Please design a bracket that holds an upright plate off the steel back of an electrical cabinet. Three of the plates are live cable pads, 10 mm thick, at 208 V; the fourth is a 3 mm insulating barrier. All four use the same bracket, so 4,800 a year.

Work from the back's inner face and the side of the plate. The back has two M6 studs, one above the other at 40 pitch, 32 mm to the side of the plate and 18 mm long. The plate has two M8 holes, also 40 apart and level with the studs, 62 mm in front of the back. A live plate's rear edge stays 38 mm off the back.

From the level midway between a pad's holes, an insulating sheet lies 37 mm above and a brace 74 below. Separate braces take the cables' pull and the side force of a short circuit. The bracket steadies the plate's rear edge, and must keep at least 13 mm between live metal and the earthed studs.

The bracket itself has to be the insulator, because live bolts pass through one leg and earthed studs through the other. Pultruded glass-fibre angle does this without a mould: a 50 × 80 × 8 mm section, sawn to 68 mm and drilled.

The 80 mm leg lies along the plate and reaches 18 mm past its bolts. The 50 mm foot lies on the back and reaches 18 mm past the studs. Over the surface it is 38 mm from a pad's rear edge to the steel back, and (62 − 8 − 8) + (32 − 6 − 8) = 64 mm from a live M8 washer to an M6 washer.

At 8 mm the foot still leaves 10 mm of stud for washer and nut.

The 68 mm length puts each hole's centre 14 mm from the nearer end and stays 3 mm under the insulating sheet. The holes are symmetrical about mid-length, so the bracket can be turned end for end to stand on either side of a plate.

The model, in OpenSCAD:

```openscad
// Support angle.
//
// Glass polyester angle that holds a lug pad or a barrier off the back.

$fn = 96;

M6_HOLE = 6.6;
M8_HOLE = 9;

SUPPORT = [50, 80];  // foot, leg
SUPPORT_T = 8;
SUPPORT_H = 68;
SUPPORT_STUD = 32;
SUPPORT_BOLT = 62;
SUPPORT_PITCH = 40;

eps = 0.01;

module profile() {
    foot = SUPPORT[0];
    leg = SUPPORT[1];
    polygon([
        [0, 0], [foot, 0], [foot, SUPPORT_T],
        [SUPPORT_T, SUPPORT_T], [SUPPORT_T, leg], [0, leg]
    ]);
}

module support_angle() {
    difference() {
        rotate([90, 0, 0])
            linear_extrude(SUPPORT_H, center = true)
                profile();

        for (y = [-SUPPORT_PITCH / 2, SUPPORT_PITCH / 2]) {
            translate([SUPPORT_STUD, y, -eps])
                cylinder(d = M6_HOLE, h = SUPPORT_T + 2 * eps);

            translate([-eps, y, SUPPORT_BOLT])
                rotate([90, 0, 90])
                    cylinder(d = M8_HOLE, h = SUPPORT_T + 2 * eps);
        }
    }
}

support_angle();
```
